A robot vehicle docks backwards against two sprung contacts. This part holds the vehicle's two contact strips on its plastic rear skirt and keeps them apart.

- Strips: 80 x 20 x 3 mm with 3.2 mm corners, lying level, one 46 mm above the other. They must be what the dock touches first.
- Each strip has an M5 stud at its middle that runs back through the skirt inside a metal sleeve 8 mm across and 6.6 mm long. The skirt is 3 mm thick.
- Supply up to 58 V, 19 A for 1.5 hours.
- The skirt offers a flat land 120 mm wide and 100 mm high. Two M5 threaded posts stand behind it, 70 mm apart on the level centre line between the strips.
- A rubber bumper stands 14 mm proud of the land; stay behind it.
- Metal dust, coolant mist, repeated docking.
- 100 a year.

Insulation and wear point to acetal: it takes up little water and slides well under the dock's contacts. The outline, 88 x 73 mm from 6 mm sheet, is laser-cut. Such sheet often comes a few tenths of a millimetre too thick, so its face is milled down to 6 mm in the same set-up as the strips' beds.

Each bed is 2.5 mm deep, so a 3 mm strip stands 0.5 mm proud and the contacts meet copper, not plastic. The beds have 0.2 mm of play all round and 3.2 mm corners that a small cutter leaves by itself. Between them lie 25.6 mm of acetal, or 14 mm where a screw head interrupts it, still a long path for dust to bridge at 58 V.

The 8.2 mm holes let the metal sleeves through. The 3.5 mm left under each bed and the skirt's 3 mm make 6.5 mm, 0.1 mm less than the sleeve, so the studs' nuts clamp metal and do not loosen as the plastic creeps. The 3.5 mm must therefore not come out thicker. Two countersunk M5 holes on the centre line keep the screw heads below the face, 7 mm from either bed.

CAD program (CadQuery, mm):

```python
"""Charging block, lying on its back: z = 0 rests on the skirt's land, and y points up on the vehicle."""

import cadquery as cq

CLEAR = {2: 2.4, 2.5: 2.9, 3: 3.4, 4: 4.5, 5: 5.5, 6: 6.6, 8: 9}
CHARGER = (88, 73, 6)
CHARGER_SCREWS = 70
STRIP = (80, 20, 3)
STRIP_PITCH = 46
STUD_HOLE = 8.2


def sunk(places, d, below=0.1):
    """Holes for ISO 10642 screws whose heads lie just below the face."""
    return places.cskHole(CLEAR[d], round(2.24 * d + 2 * below, 1), 90)


pockets = (
    cq.Workplane("XY", origin=(0, 0, CHARGER[2] - STRIP[2] + 0.5))
    .rarray(1, STRIP_PITCH, 1, 2)
    .rect(STRIP[0] + 0.4, STRIP[1] + 0.4)
    .extrude(STRIP[2] - 0.5)
    .edges("|Z")
    .fillet(3.2)
)

part = (
    cq.Workplane("XY")
    .box(*CHARGER, centered=(True, True, False))
    .edges("|Z")
    .fillet(3)
    .cut(pockets)
)
part = (
    part.faces(">Z")
    .workplane(origin=(0, 0, 0))
    .rarray(1, STRIP_PITCH, 1, 2)
    .hole(STUD_HOLE)
)
part = sunk(part.faces(">Z").workplane(origin=(0, 0, 0)).rarray(CHARGER_SCREWS, 1, 2, 1), 5)

result = part
```
